Oil for a grapple's cylinder must pass from a fixed sleeve to a turning flange, in two separate lines of 40 L/min at up to 250 bar. This part stands on the flange, in a recess whose floor is the datum, and turns inside the sleeve. The recess is 70 mm wide and 3 mm deep. The flange also offers four M10 screws on a 52 mm circle, and two sealed oil ways of 13 mm, on opposite sides 12 mm off the axis, each midway between two screws. The sleeve has a 50.3 mm bore, 84 mm long, starting 125 mm above the datum, with oil grooves at 156 and 178 mm and rubbing seals at 145, 167 and 189 mm. Two guide bands in it, at 136.5 and 197.5 mm, have a bore of 50 mm and run on this part. A skirt of 84 mm bore hangs below it. Bronze washers, 2 mm thick, lie at both ends, and a cap with one M10 screw closes the top. The seals drag with up to 80 Nm. 200 a year.

Seal life decides the surface and oil flow the bores. The part is turned from S355 bar, with its journal ground to 49.90 mm and hard chromed to 49.94 mm.

Two 13 mm drillings rise from the foot, where 40 L/min runs at 5 m/s. They end at different heights, each meeting an 8 mm cross hole. At 12 mm off the axis they keep 11 mm of steel between them and 5 mm under the groove floors.

The cross holes come out in grooves 14 mm wide and 1.5 mm deep. Their flanks rise at 30 degrees, so seals slide over them unhurt at assembly.

Below the journal the body stays 70 mm thick for 123 mm. This gives the four foot screws their threads and the lower washer its shoulder, and still clears the skirt. The total length of 211.5 mm leaves the sleeve 0.5 mm of end play under the cap.

The part in CadQuery (millimetres):

```python
"""Swivel spindle. Turns with the flange. Two lengthwise drillings rise from its foot, each to a cross hole that comes out in an eased groove."""

import math
import cadquery as cq


def polar(radius, angle, about=(0, 0)):
    return about[0] + radius * math.cos(math.radians(angle)), about[1] + radius * math.sin(math.radians(angle))


def bolt_circle(diameter, count, first):
    return [polar(diameter / 2, first + 360 * k / count) for k in range(count)]


def turned(outside):
    """A solid round piece about z, from (diameter, z) points of its outside with rising z."""
    axis = [(0, outside[-1][1]), (0, outside[0][1])]
    points = list(dict.fromkeys((d / 2, z) for d, z in outside + axis))
    return cq.Workplane("XZ").polyline(points).close().revolve(360, (0, 0, 0), (0, 1, 0))


def shaft(d, z0, z1, lead=1):
    """A diameter with a chamfer at each end."""
    return [(d - 2 * lead, z0), (d, z0 + lead), (d, z1 - lead), (d - 2 * lead, z1)]


def plain(d, z0, z1):
    return [(d, z0), (d, z1)]


def eased_groove(d, floor, middle, width):
    """A groove whose flanks rise at 30 degrees, so that a seal slides over it unhurt."""
    flat = width / 2 - (d - floor) / 2 / math.tan(math.radians(30))
    return [(d, middle - width / 2), *plain(floor, middle - flat, middle + flat), (d, middle + width / 2)]


def hole(at, way, *steps):
    """What is cut from a place along a direction: steps of (diameter, depth), the last ending in the drill's point."""
    tops = [0, *(depth for _, depth in steps)]
    wall = [p for (d, depth), top in zip(steps, tops) for p in plain(d, top, depth)]
    tip = [(0, tops[-1] + 0.3 * steps[-1][0])]
    return turned(wall + tip).val().moved(cq.Location(cq.Plane(origin=at, normal=way)))


def tapped(at, way, thread, depth):
    """A blind tapped hole, drilled three pitches deeper than its thread."""
    return hole(at, way, (thread[0], depth), (tap_drill(thread), depth + 3 * thread[1]))


def tap_drill(thread):
    return round(thread[0] - thread[1], 1)


RUN = 0.06  # running play, taken off the shaft
M10 = (10, 1.5)
OIL_WAY = 8
CHROME = 0.02
FLANGE_PORT_ANGLES = (90, 270)
FOOT_D = 70
FOOT_HOLES = bolt_circle(52, 4, 45)
FOOT_THREAD = 19
BORES_AT, SPINDLE_WAY = [polar(12, angle) for angle in FLANGE_PORT_ANGLES], 13
JOURNAL_D, JOURNAL_AT, JOURNAL_LEAD, JOURNAL_GROOVE = 50, 123, 4, (47, 14)
JOURNAL_GROUND = JOURNAL_D - RUN - 2 * CHROME
SWIVEL_WASHER_T = 2
SWIVEL_END_PLAY = 0.5
SWIVEL_AT = JOURNAL_AT + SWIVEL_WASHER_T
SWIVEL_L = 84
SPINDLE_L = SWIVEL_AT + SWIVEL_L + SWIVEL_WASHER_T + SWIVEL_END_PLAY
OIL_GROOVES_AT = (31, SWIVEL_L - 31)


def inward(radius, angle, z):
    """Place and direction of a radial hole."""
    return (*polar(radius, angle), z), (*polar(-1, angle), 0)


d, (floor, width) = JOURNAL_GROUND, JOURNAL_GROOVE
grooves = [p for z in OIL_GROOVES_AT for p in eased_groove(d, floor, SWIVEL_AT + z, width)]
journal = [(d, JOURNAL_AT), *grooves, (d, SPINDLE_L - JOURNAL_LEAD), (d - 3, SPINDLE_L)]
spindle = turned(shaft(FOOT_D - RUN, 0, JOURNAL_AT) + journal)

cuts = [tapped((*at, 0), (0, 0, 1), M10, FOOT_THREAD) for at in FOOT_HOLES]
cuts.append(tapped((0, 0, SPINDLE_L), (0, 0, -1), M10, FOOT_THREAD + 1))
for at, angle, z in zip(BORES_AT, FLANGE_PORT_ANGLES, OIL_GROOVES_AT):
    cuts.append(hole((*at, 0), (0, 0, 1), (SPINDLE_WAY, SWIVEL_AT + z + 2)))
    cuts.append(hole(*inward(d / 2, angle, SWIVEL_AT + z), (OIL_WAY, d / 2 - math.hypot(*at))))
for cut in cuts:
    spindle = spindle.cut(cut)

result = spindle
```
